In each corner of a rope-hung robot's frame, two square tubes meet at right angles inside a nylon housing. This part ties the tubes together, so that the nylon needn't do it alone.

Datum: the point where the tubes' axes cross; u points outward along the corner's diagonal, v across it.
- Tubes: 25 mm square, running back at 45° on both sides, starting 22 mm from the crossing. The part lies on their upper faces.
- One M6 bolt comes up through each tube, at u −28.3, v ±28.3.
- A toothed belt, 27 mm across, passes upright between the tubes at u −14 to −5.
- Behind u −32 the housing has a web 33 mm wide, centred on the diagonal.
- When the rope pulls to one side, one tube pulls and the other pushes with 300 N.
- Outdoors, under a cover.
- 40 a year.

The bolts come from below and have no room for nuts that someone must hold, so the plate is the nut as well: 6 mm of 6061 gives each M6 thread one diameter of engagement. It is flat, so it is laser-cut and tapped.

- The outline is a U, open toward the body. Its 34 mm opening clears both the belt and the housing's web.
- The arms follow the tubes and end 52 mm from the crossing, 12 mm beyond the bolts.
- The front web joins them and is 22 mm deep on the diagonal. The plate is weakest at the opening's two front corners: square to the tube's line it is only 10.4 mm wide there, and the tube's force passes 17.4 mm from the middle of that section. 300 × 17.4 = 5.2 Nm on 109 mm³ is 48 MPa, and the pull itself adds 5 MPa. The tubes' axes also lie 15.5 mm below the plate's middle; if the plate alone took that, 300 × 15.5 = 4.7 Nm on 63 mm³ would add 74 MPa. That is 127 MPa in all, about half of the 240 MPa at which 6061-T6 yields. Stiffness and thread length set the thickness, not strength.
- The corners at the ends and in the opening are rounded by 2 to 3 mm.

The part in FreeCAD (millimetres):

```python
"""Load plate. x is u and y is v; z = 0 is its underside, on the tubes' upper faces, 12.5 mm above the point where their axes cross."""

import FreeCAD as App
import Part
from FreeCAD import Vector

Z = Vector(0, 0, 1)
FRAME_TUBE = 25
TUBE_BOLT = 40
TUBE_MOUTH = 56
LOAD_PLATE_T = 6


def slab(points, z0, z1):
    """An outline in x and y, extruded along z. Its corners are (x, y) or (x, y, radius)."""
    corners = [Vector(p[0], p[1], z0) for p in points]
    face = Part.Face(Part.makePolygon(corners + corners[:1]))
    solid = face.extrude(Vector(0, 0, z1 - z0))
    for radius in sorted({p[2] for p in points if len(p) > 2}):
        middles = [Vector(p[0], p[1], (z0 + z1) / 2) for p in points if len(p) > 2 and p[2] == radius]
        edges = [e for e in solid.Edges if any(e.CenterOfMass.distanceToPoint(m) < 0.01 for m in middles)]
        solid = solid.makeFillet(radius, edges)
    return solid


TUBE_WAYS = [App.Rotation(Z, 135), App.Rotation(Z, -135)]  # x along each frame tube
TUBE_BOLTS = [t.multVec(Vector(TUBE_BOLT, 0, 0)) for t in TUBE_WAYS]
PLATE_HOLES = [Part.makeCylinder(6 / 2, LOAD_PLATE_T, p) for p in TUBE_BOLTS]


def make_load_plate():
    end, inner = (TUBE_WAYS[0].multVec(Vector(TUBE_MOUTH - 4, y, 0)) for y in (-FRAME_TUBE / 2, FRAME_TUBE / 2 - 2))
    half = [(24, 8, 3), (2, 30), (end.x, end.y, 2), (inner.x, inner.y, 2), (inner.x + inner.y - 17, 17, 3), (2, 17, 3)]
    plate = slab(half + [(q[0], -q[1], *q[2:]) for q in half[::-1]], 0, LOAD_PLATE_T)
    return plate.cut(PLATE_HOLES)


result = make_load_plate()
Part.show(result)
```
